We need a removable closure for the rear edge of a bench machine's base. Two loose deck panels slide in from behind over the rear panel's sill; your part keeps them in and hides the gap. With it off, they must slide out freely.

Heights are from the decks' top face, depths forward from the rear panel's outer face. The sill is 4.5 below. Two notches, 16 wide and centred 70 either side of the middle, go down to 14 below. The rear panel has M3 threads at the middle and 190 either side, 11.5 below. The decks end 0.5 forward. Their earth studs sit 10.5 forward and should be covered. A fixed end plate, 102 wide and taller than the decks, stands 21.5 forward in the middle. The base sides are 434 apart and their tops are 2 above the decks; finish level with them. Indoor use, no load but a hand. 200 a year.

The strip has two jobs at right angles: to close the slit behind the decks and to cover their rear edge. One sheet with one bend does both, so it is laser-cut from 1.5 mm galvanised steel and folded. No tool has to be paid for at 200 a year.

- The upright leg reaches 17 mm below the decks' top, so it covers the notches with 3 mm to spare. It stands 0.5 mm behind the decks and stops them.
- The lip reaches 21 mm forward of the panel's face. That covers the earth studs and stays 0.5 mm short of the end plate.
- The lip's top is level with the base sides, which leaves 0.5 mm between its underside and the decks.
- In the bend it is tighter, so the inside radius is 1 mm, which leaves the decks' upper rear edge 0.29 mm. A radius of 1.5 mm, equal to the sheet's thickness, would leave only 0.09 mm, less than the screws' 0.2 mm of play in their holes.
- It is 433 mm long, 0.5 mm short of each base side.
- Three 3.4 mm holes take M3 screws from behind, so the strip comes off with one key.

CAD program (build123d, mm):

```python
"""Rear strip. Shuts both decks in. With it off they slide out backwards and lay the electrics open.

It lies on its rear face. y is the height above the bench, with the decks' top at 115; z runs forward, with the rear panel's outer face at 1.5.
"""

from build123d import *

UP = (0, 0, 1)
BACK = (0, 1, 0)
CUT = Mode.SUBTRACT
CLEAR = {3: 3.4, 4: 4.5, 5: 5.5, 6: 6.6, 8: 9}
BASE_HALF = 237
BASE_TOP = 117
SIDE_WIDTH = 20
REAR_T, REAR_LIP, REAR_BEND = 1.5, 22.5, 1  # the bend's inside radius is small, to clear the decks' upper rear edge
STRIP_BOTTOM = 98
STRIP_SCREW_X = (-190, 0, 190)
STRIP_SCREW_Z = 103.5
INNER_HALF = BASE_HALF - SIDE_WIDTH


def pair(half):
    return (-half, half)


def grid(xs, ys, zs):
    """Every point with one of these x, y and z."""
    xs, ys, zs = (v if isinstance(v, (tuple, list)) else (v,) for v in (xs, ys, zs))
    return [(x, y, z) for x in xs for y in ys for z in zs]


def rect(xs, ys, r=0):
    return [(xs[0], ys[0], r), (xs[1], ys[0], r), (xs[1], ys[1], r), (xs[0], ys[1], r)]


def outline(corners, *voids):
    """A sketch from corners (x, y) or (x, y, radius), less its voids."""
    with BuildSketch() as sketch:
        for ring in (corners, *voids):
            Polygon(*[p[:2] for p in ring], align=None, mode=Mode.ADD if ring is corners else CUT)
        for x, y, r in [p for ring in (corners, *voids) for p in ring if len(p) > 2 and p[2]]:
            fillet(sketch.vertices().sort_by_distance((x, y, 0))[0], r)
    return sketch.sketch


def prism(sketch, span, plane=Plane.XY, mode=Mode.ADD):
    extrude(plane.offset(span[0]) * sketch, span[1] - span[0], dir=plane.z_dir, mode=mode)


def block(xs, ys, zs, r=0, mode=Mode.ADD):
    prism(outline(rect(xs, ys, r)), zs, mode=mode)


def turned(profile, points=((0, 0, 0),), way=UP, mode=Mode.ADD):
    """Revolves a profile of (diameter, length) about the given way at each point."""
    body = Solid.revolve(Face(Wire.make_polygon([(d / 2, 0, z) for d, z in profile])), 360, Axis.Z)
    add([Plane(p, z_dir=way).location * body for p in points], mode=mode)


def drilled(points, way, d, depth, blind=False):
    turned([(0, 0), (d, 0), (d, depth), (0, depth + 0.3 * d * blind)], points, way, CUT)


def flange(way, reach, span, height, t, r):
    """Folds a flange up from a sheet that lies on z = 0, with an inside radius of r. Its outer face is at reach along way."""
    section = outline([(reach - 3 * t, 0), (reach, 0, r + t), (reach, height), (reach - t, height), (reach - t, t, r), (reach - 3 * t, t)])
    plane = Plane((0, 0, 0), way, Vector(way).cross(Vector(UP)))
    prism(section, sorted(v * sum(plane.z_dir) for v in span), plane)


half = INNER_HALF - 0.5
with BuildPart() as p:
    block(pair(half), (STRIP_BOTTOM, BASE_TOP - 2 * REAR_T), (0, REAR_T))
    flange(BACK, BASE_TOP, pair(half), REAR_LIP, REAR_T, REAR_BEND)
    drilled(grid(STRIP_SCREW_X, STRIP_SCREW_Z, 0), UP, CLEAR[3], REAR_T)

result = p.part
```
